A video processor in a drone's belly gives off 1 W and needs help to lose it. Datum: the middle of the chip, which is 10 x 10 mm and faces down.

A soft thermal pad of the same size, 3 W/mK, lies on the chip. It is 1.0 mm thick when free and should end up at 0.8 mm. Two bosses of 3.2 mm diameter at x ±11.5, y 0 end exactly at that level and take 1.4 mm screws from below. Air enters through vents in the cover below. Free room is 36 mm in x and 22 mm in y, and 3 mm downward, screw heads included.

The drone is at its mass limit, so aim for less than 1 g. Air is at up to 40 °C. We build 30,000 a year.

One watt through 0.8 mm of pad costs 0.0008 / (3 x 0.0001) = 2.7 K. After that, area to the air is what counts. A flat plate of 30 x 16 mm has 960 mm² on its two faces and stays inside the room. The pad and the bosses cover nearly 120 mm² of that. In still air, at 10 W/m²K, the remaining 840 mm² sheds about 0.4 W at 50 K of rise; whether moving air and the board take the rest is to be tested.

Aluminium 0.61 mm thick is enough to feed its ends. Even if half a watt ran the whole 10 mm from the chip's edge to each end, it would drop less than 4 K. The plate weighs 0.8 g; copper of the same size would weigh 2.6 g.

It has no bends: the bosses already set the height, so a flat blank pulled against them squeezes the pad correctly. One stroke of a blanking die makes it from strip, with two 1.6 mm holes. The corners have a 2 mm radius.

The model, in build123d:

```python
"""Heat spreader. The origin is on its underside, straight below the middle of the chip; z points up to the chip."""

from build123d import *

CUT = Mode.SUBTRACT
SIDES = (1, -1)
SMALL = dict(d=1.4, pilot=1.1, clear=1.6, boss=3.2, head=3.1)
SPREADER_SCREW = (11.5, -4)
SPREADER_T = 0.61


def pair(*places):
    """Each place, and its mirror image across x = 0."""
    return [(side * p[0], *p[1:]) for p in places for side in SIDES]


SPREADER_W, SPREADER_L, STAMP_R = 30, 16, 2

with BuildPart() as plate:
    with BuildSketch():
        RectangleRounded(SPREADER_W, SPREADER_L, STAMP_R)
        with Locations(*pair((SPREADER_SCREW[0], 0))):
            Circle(SMALL["clear"] / 2, mode=CUT)
    extrude(amount=SPREADER_T)

result = plate.part
```
